- One of two upright plates that join a cleaning robot's drive wheels to its castor; 600 a year.
- In mm (y rearward, z up) from the floor under the axle.
- Gear unit on the inner face at (0, 115): pilot 64 × 5 high, four M6 on a 100 circle at 45°. Tyre 9 outside it.
- Welded on: deck, underside z 255, y −384 to 168; castor channel 128 wide, underside z 100, centred y −488; 25 square tube at (−68, 112); nose bridge, top z 253, centred y −505; lugs at y −572.
- Link pivots, M6: (−440, 155), (−440, 215).
- Floor sensors, two M4 each, 24 apart: centred (−232, 152), level; (−493, 128), falling 55° rearward.
- Brush deck, top z 115, passes below, y −387 to −143.
- Drivers reach (80, 100) and (−118, 220); leads pass.
- Load: 760 N between axle and castor; 34 N m at the wheel.

Everything lies in one plane, so this is a flat laser-cut plate of S235, which welds easily to the deck and the channel. The thickness is 6 mm: the 5 mm pilot stays inside it, and 3 mm remain to the tyre.

The lower edge drops to z 59 round the gear unit, rises to 135 over the brush deck, and comes down to 100 for the castor channel. One tapped pattern serves both sides, as the plate isn't handed.

Two long slots and two round holes let drivers and leads through. The weakest place is the 56 mm slot over the brushes, which leaves strips of 37 and 27 mm. With the 760 N at mid-span the moment is 93 N m. Over 88 mm between the strips that is 1,060 N, or 7 MPa in the smaller one, and local bending adds about 12. The long edges are brushed, because hands meet them in service.

The part in OpenSCAD (millimetres):

```openscad
// Side plate. Drawn in (y, z). The gearbox's pilot centres in the large hole.

$fn = 96;

SIDES = [-1, 1];
FRAME_TOP = 259;
NOSE_Y = -580;
BAND_T = 2;
NOSE_T = 6;
WHEEL_D = 230;
AXLE_Z = WHEEL_D / 2;
CLIFF_AT = [[-232, 152, 0], [-493, 128, 55]];  // y, z and forward tilt: the pair in the nose looks 220 ahead of the castor, and guards creeping and turns
CLIFF_HOLES = 24;
DECK_T = 4;
DECK_FRONT = -392;
DECK_REAR = 178;
UNDER = FRAME_TOP - DECK_T;
PLATE_T = 6;
PLATE_LOW = 135;
CROSS_AT = [-68, 112];
GEAR_PILOT = 64;
GEAR_PCD = 100;
LINK_Y = -440;
LINK_ZS = [155, 215];
LUG_T = 6;
LIFT_Y = 80;
LIFT_Z = 100;
STRUT_LOW = [-118, 220];
CASTOR_H = 100;  // the castor's height, from the floor to the underside of its channel
eps = 0.01;

function xy(p) = [p[0], p[1]];
function unit(v) = v / norm(v);

// The points of an arc of radius r that rounds corner p between its neighbours a and b.
function rounded(a, p, b, r) =
    let (u = unit(a - p), v = unit(b - p),
         half = acos(u * v) / 2,
         centre = p + unit(u + v) * r / sin(half),
         from = p + u * r / tan(half) - centre,
         start = atan2(from[1], from[0]),
         sweep = (cross(p - a, b - p) > 0 ? 1 : -1) * (180 - 2 * half),
         steps = ceil($fn * abs(sweep) / 360))
    [for (k = [0 : steps]) centre + r * [cos(start + sweep * k / steps), sin(start + sweep * k / steps)]];

// A closed outline through corners [u, v] or [u, v, radius].
module outline(points) {
    n = len(points);
    polygon([for (i = [0 : n - 1])
        let (p = points[i])
        each len(p) > 2
            ? rounded(xy(points[(i + n - 1) % n]), xy(p), xy(points[(i + 1) % n]), p[2])
            : [p]]);
}

function polar(r, count, start = 0) =
    [for (k = [0 : count - 1]) r * [cos(start + 360 * k / count), sin(start + 360 * k / count)]];

PLATE_TAPS = [
    for (z = LINK_ZS) [LINK_Y, z, 6],
    for (c = CLIFF_AT, s = SIDES)
        [c[0] + s * CLIFF_HOLES / 2 * cos(c[2]), c[1] - s * CLIFF_HOLES / 2 * sin(c[2]), 4]
];

// A flat piece in its own xy: holes are [x, y, diameter], slots are [one end, the other, width].
module plate(corners, t, holes = [], slots = []) {
    difference() {
        linear_extrude(t) outline(corners);
        for (h = holes)
            translate([h[0], h[1], -eps]) cylinder(d = h[2], h = t + 2 * eps);
        for (s = slots)
            hull()
                for (end = [s[0], s[1]])
                    translate([end[0], end[1], -eps]) cylinder(d = s[2], h = t + 2 * eps);
    }
}

nose = NOSE_Y + BAND_T + LUG_T;
low = AXLE_Z - 56;
corners = [
    [nose, FRAME_TOP - NOSE_T], [nose, 135], [nose + 18, CASTOR_H], [-418, CASTOR_H, 5],
    [-392, PLATE_LOW, 20], [-128, PLATE_LOW, 20],
    [-62, low, 20], [102, low, 20],
    [DECK_REAR - 10, 205, 20], [DECK_REAR - 10, UNDER],
    [DECK_FRONT + 8, UNDER], [DECK_FRONT + 5, FRAME_TOP - NOSE_T]
];
holes = [
    [0, AXLE_Z, GEAR_PILOT + 0.3],
    for (p = polar(GEAR_PCD / 2, 4, 45)) [p[0], AXLE_Z + p[1], 6.6],
    each PLATE_TAPS,
    [CROSS_AT[0], CROSS_AT[1], 8],
    // the last two and the slots let a driver and the leads through
    [LIFT_Y, LIFT_Z, 22],
    [-505, 185, 60]
];

plate(corners, PLATE_T, holes, [
    [[STRUT_LOW[0], 214], [90, 214], 40],
    [[-360, 200], [-270, 200], 56]
]);
```
